- Links an engraver's table to its lead screw, Tr8 x 4 with a 2 mm pitch, through two brass nuts that a spring pushes apart.
- Table: flat underside 20 mm above the screw's axis. A slot for M5 slot nuts crosses the screw at the table's middle.
- Nuts: body 10.2 mm across and 7.5 long; flange 22 mm across, 3.5 thick, with two flats 10.5 apart. The flats are timed to the thread, so the flanges' inner faces stand a whole number of pitches apart.
- Spring: 13.4 mm outside, 16 long when free, 30 N at 12.
- The screw is held rigidly by its motor and may stand 0.3 mm off line. The nuts must follow it without turning.
- Thrust: 20 N when cutting, 70 N rated, 100 N at the motor's peak.
- Room from the table's middle: 44 mm along the screw each way, 35 mm to each side; 38 mm below the screw.
- Nuts must be replaceable. 3,000 a year.

The nuts must be free sideways but not free to turn. Each flange therefore lies in a slot, whose cheeks hold the 10.5 mm flats. The first slot is 11.3 mm wide, with 0.4 mm of play all round. The second, which is open to the top and widened by draft, is 11.7 mm wide at the screw, with 0.6 mm of play at each flat.

The first nut sits in a 4 mm deep pocket at the back, and the spring holds the block against its flange. The second is 22 mm further on, eleven pitches. It and the spring drop in through an opening on top, which the table closes, and a front wall at least 3 mm thick keeps them in. Both nuts come out once the screw is withdrawn and the block unscrewed.

The second flange stands 0.2 mm off a floor. Above 30 N of thrust the block then shifts onto it, about 0.3 mm with the thread's play, instead of crushing the spring. The floor leans with its draft, so the gap is measured at the flange's foot, where it is smallest. Without it, only the thread's 0.1 mm of play would be left, and a moulding error of just 0.1 mm could wedge the nuts apart and bind the screw.

These pockets would be slow to mill, so the block is moulded in ABS, with the upper opening on the core and a slide at each end. It is 34 mm long. Two M5 screws, 33 mm apart, hold its 4 mm thick flange.

The model, in build123d:

```python
"""Nut seat. The lead screw's axis is z, and the block's end with the seated nut is z = 0; the table lies on +y, with its middle at z = 17. The block's front wall keeps the floating nut in."""

import math
from functools import cache
from build123d import *

M5_HOLE = 5.5
M5_SEAT = 4  # the flange's thickness, under the screws' heads
WALL = 2.5
THIN_WALL = 2.2
CORE_R = 2
SLIM_CORE_R = 1.2
DRAFT, DEEP_DRAFT = 1, 0.6
TABLE_H = 20
SEAT_L, SEAT_W, SEAT_DROP, SEAT_FLANGE_W, SEAT_HOLES, SEAT_EYE_D = 34, 23.5, 1.5, 44, 33, 12
SEAT_ROOM_W = 15
LEAD = 4
STARTS = 2
PITCH = LEAD / STARTS
NUT_D = 10.2
NUT_FLANGE_D = 22
NUT_FLANGE_T = 3.5
NUT_FLATS = 10.5
NUT_PLAY = 0.8  # across body and flange: both nuts shift sideways with the screw, which its rigid coupling holds in the motor's line
NUT_SUNK = 4
Y_NUT_SPAN = 22
NUT_LIFT = 0.2  # gap between the floating nut and its key's floor, which takes any thrust beyond the spring's; it holds at the flange's foot, where the floor bears
NUT_FLOAT = PITCH / 2  # its room ahead, in the nut seat
SPRING_FITTED = 12
NUT_BOSS_L = 18
NUT_BOSS_W = 15
DOWN = (Align.CENTER, Align.CENTER, Align.MAX)
X, Y, Z = Vector(1, 0, 0), Vector(0, 1, 0), Vector(0, 0, 1)
SIDES = (-1, 1)


def frame(origin, z_dir, x_dir):
    return Plane(origin=origin, x_dir=x_dir, z_dir=z_dir).location


def lean(height, angle=DRAFT):
    """How far a drafted wall of this height leans."""
    return height * math.tan(math.radians(angle))


def cored(outline, depth, angle=DRAFT, floor_r=0.0, way=-Z):
    """The room of a core that reaches in from an outline, with its draft and its rounded floor edges; a negative angle gives a boss or rib."""
    with BuildPart() as room:
        extrude(outline, amount=depth, dir=way)
        draft(room.faces() - facing(room, way, -way), Plane(outline.center(), z_dir=-way), -angle)
        if floor_r:
            fillet(room.edges().group_by(Axis((0, 0, 0), way))[-1], floor_r)
    return room.part


def taper(d, depth, angle=DRAFT, mode=Mode.SUBTRACT):
    """A cored hole, d across at its floor, at each current location, whose z points out of the piece."""
    Cone(d / 2, d / 2 + lean(depth, angle), depth, align=DOWN, mode=mode)


def patch(xs, ys, mode=Mode.ADD):
    """A rectangle between two values each of x and y."""
    with Locations((sum(xs) / 2, sum(ys) / 2)):
        Rectangle(abs(xs[1] - xs[0]), abs(ys[1] - ys[0]), mode=mode)


def facing(part, *ways):
    """The flat faces of a part that look one of these ways."""
    return [f for f in part.faces().filter_by(GeomType.PLANE) if any(f.normal_at().dot(way) > 0.9999 for way in ways)]


@cache
def flange_outline(play=0.0):
    with BuildSketch() as outline:
        Circle((NUT_FLANGE_D + play) / 2)
        Rectangle(2 * NUT_FLANGE_D, NUT_FLATS + play, mode=Mode.INTERSECT)
    return outline.sketch


def seated_nut_pocket(depth, length):
    """The slot that keys a seated nut, under a face at z = 0, with the flange's length along x, and the bore of this length that clears its body.
    The spring holds the flange on the slot's floor, where it is free to shift sideways"""
    with BuildPart() as rooms:
        with Locations((0, 0, -depth)):
            add(cored(flange_outline(NUT_PLAY), depth, -DRAFT, way=Z))
            taper(NUT_D + NUT_PLAY, length, DEEP_DRAFT, Mode.ADD)
    return rooms.part


def nut_boss():
    """The outline of the boss round that pocket; its sides are the cheeks that hold the nut's flats."""
    with BuildSketch() as outline:
        RectangleRounded(NUT_BOSS_L, NUT_BOSS_W, SLIM_CORE_R)
    return outline.sketch


SEAT_FLOOR = NUT_SUNK + Y_NUT_SPAN - SPRING_FITTED
SEAT_FRONT = NUT_SUNK + Y_NUT_SPAN + NUT_FLANGE_T + NUT_FLOAT


def nut_seat_room():
    """Spring and floating nut go in from the table's side; the slot's cheeks key the nut"""
    flange, key, low = NUT_SUNK + Y_NUT_SPAN, NUT_FLATS + NUT_PLAY, (NUT_FLANGE_D + NUT_PLAY) / 2
    with BuildPart() as room:
        for width, zs, floor, r in ((SEAT_ROOM_W, (SEAT_FLOOR, flange + NUT_FLOAT), -SEAT_ROOM_W / 2 - SEAT_DROP / 2, SEAT_ROOM_W / 2 - 1),
                                    (SEAT_ROOM_W, (flange, SEAT_FRONT), low, SLIM_CORE_R), (key, (flange - NUT_LIFT + lean(TABLE_H - low, DEEP_DRAFT), SEAT_FRONT), -low, CORE_R)):
            spread = lean(TABLE_H, DEEP_DRAFT)  # the draft pivots at the screw's axis, where the room is this much larger a side than its sizes
            with BuildSketch(Plane.XZ.offset(-TABLE_H), mode=Mode.PRIVATE) as mouth:
                patch((-width / 2 - spread, width / 2 + spread), (zs[0] - spread, zs[1] + spread))
            blade = cored(mouth.sketch, TABLE_H - floor, DEEP_DRAFT, way=-Y).solid()
            add(blade.fillet(r, blade.edges().group_by(Axis.Y)[0].filter_by(Axis.Z)))
    return room.part


neck = TABLE_H - M5_SEAT
side = [(SEAT_W / 2, -SEAT_DROP), (SEAT_W / 2 + lean(neck + SEAT_DROP, DEEP_DRAFT), neck), (SEAT_FLANGE_W / 2, neck), (SEAT_FLANGE_W / 2 + lean(M5_SEAT), TABLE_H)]
with BuildSketch() as hollow:  # cored from behind, round the seated nut's boss
    with Locations((0, -SEAT_DROP)):
        Circle(SEAT_W / 2 - THIN_WALL)
        Rectangle(SEAT_W - 2 * THIN_WALL, TABLE_H + SEAT_DROP - WALL, align=(Align.CENTER, Align.MIN))
    add(nut_boss(), rotation=90, mode=Mode.SUBTRACT)
    fillet(hollow.vertices().filter_by(lambda v: v.Y > neck), CORE_R)
    fillet(hollow.vertices().filter_by(lambda v: v.Y < -NUT_BOSS_L / 3 and abs(v.X) > NUT_BOSS_W / 3), SLIM_CORE_R / 2)
with BuildPart() as block:
    with BuildSketch():
        Polygon(*side, *[(-x, y) for x, y in side[::-1]], align=None)
        with Locations((0, -SEAT_DROP)):
            Circle(SEAT_W / 2)
    extrude(amount=SEAT_L)
    add(nut_seat_room(), mode=Mode.SUBTRACT)
    add([cored(bay, SEAT_FLOOR - WALL, way=Z) for bay in hollow.faces()], mode=Mode.SUBTRACT)
    with Locations(frame((0, 0, 0), -Z, Y)):
        add(seated_nut_pocket(NUT_SUNK, SEAT_FLOOR - NUT_SUNK), mode=Mode.SUBTRACT)
    with Locations((0, 0, SEAT_L)):
        taper(SEAT_EYE_D, SEAT_L - SEAT_FRONT + 0.1)
    with Locations(*[frame((s * SEAT_HOLES / 2, TABLE_H, SEAT_L / 2), Y, X) for s in SIDES]):
        taper(M5_HOLE, M5_SEAT)

result = block.part
```
